We need the shaft for a spraying quadcopter's rotor motor. The motor's outer bell turns with it, and the rotor hub is screwed to the bell.

Heights are from the underside of the lower bearing. Two bearings of 10 mm bore sit at 0 to 6 and 23.5 to 29.5 mm, with a loose sleeve between their inner rings. A spacer fills 29.5 to 30.5 mm. The bell's 10 mm bore runs from 30.5 to 37 mm and must stay fast on the shaft. Above it the hub has a 14 mm bore, 17.6 mm deep, which the shaft should centre. Below the lower bearing, an M4 screw with a 12 mm washer holds the rotor in.

The rotor lifts with up to 122 N at 4,900 rpm. It works in mist, and we need 1,600 a year.

Torque goes straight from bell to hub, so the shaft only locates the rotor and carries its lift. With 122 N on a 10 mm shaft the stress is small, and 303 stainless is chosen because it turns easily and resists the mist.

A head on top, 2.5 mm thick, lies over the bell, so the lift bears on a shoulder and not on the press fit alone. At 13.94 mm across, it also centres the hub in its 14 mm bore.

The length inside the bell is 10.04 mm, for a press fit. Below that the shaft is 10 mm for both bearings. All these seats are turned in one chucking, so they run true to each other.

The lower end stops 0.2 mm inside the bearing's face. The washer therefore clamps the inner ring and not the shaft. A 13 mm deep hole takes the M4 thread.

The part in build123d (millimetres):

```python
"""Motor shaft. The underside of the lower bearing is at z = 11."""

from build123d import *

POD_PILOT = 11
BEARING_BORE = 10
BELL_UNDER = 41.5
BELL_TOP = 48
SHAFT_HEAD_D, SHAFT_HEAD_H, SHAFT_PRESS = 14, 2.5, 0.04
CUT = Mode.SUBTRACT


def outline(points, plane=Plane.XY):
    return plane * Face(Wire.make_polygon(points))


def half_section(points):
    """Radius and height, for a revolve about z."""
    return outline(points, Plane.XZ)


def rod(d, z0, z1, at=((0, 0),), mode=Mode.ADD, plane=Plane.XY):
    """Cylinders from z0 to z1 along the plane's normal, in the part that is being built."""
    with Locations(*[plane.location * Pos(x, y, (z0 + z1) / 2) for x, y in at]):
        Cylinder(d / 2, abs(z1 - z0), mode=mode)


def hole(d, z0, z1, at=((0, 0),), plane=Plane.XY):
    rod(d, z0, z1, at, CUT, plane)


LOW_BEARING_Z = POD_PILOT
SHAFT_END, SHAFT_TOP, SHAFT_HOLE = LOW_BEARING_Z + 0.2, BELL_TOP + SHAFT_HEAD_H, 13
SHAFT_PROFILE = [(BEARING_BORE / 2 - 0.4, SHAFT_END), (BEARING_BORE / 2, SHAFT_END + 0.4), (BEARING_BORE / 2, BELL_UNDER),
                 ((BEARING_BORE + SHAFT_PRESS) / 2, BELL_UNDER + 0.3), ((BEARING_BORE + SHAFT_PRESS) / 2, BELL_TOP),
                 (SHAFT_HEAD_D / 2 - 0.03, BELL_TOP), (SHAFT_HEAD_D / 2 - 0.03, SHAFT_TOP - 0.4), (SHAFT_HEAD_D / 2 - 0.43, SHAFT_TOP)]

with BuildPart() as shaft:
    revolve(half_section([(0, SHAFT_END), *SHAFT_PROFILE, (0, SHAFT_TOP)]))
    hole(4, SHAFT_END, SHAFT_END + SHAFT_HOLE)

result = shaft.part
```
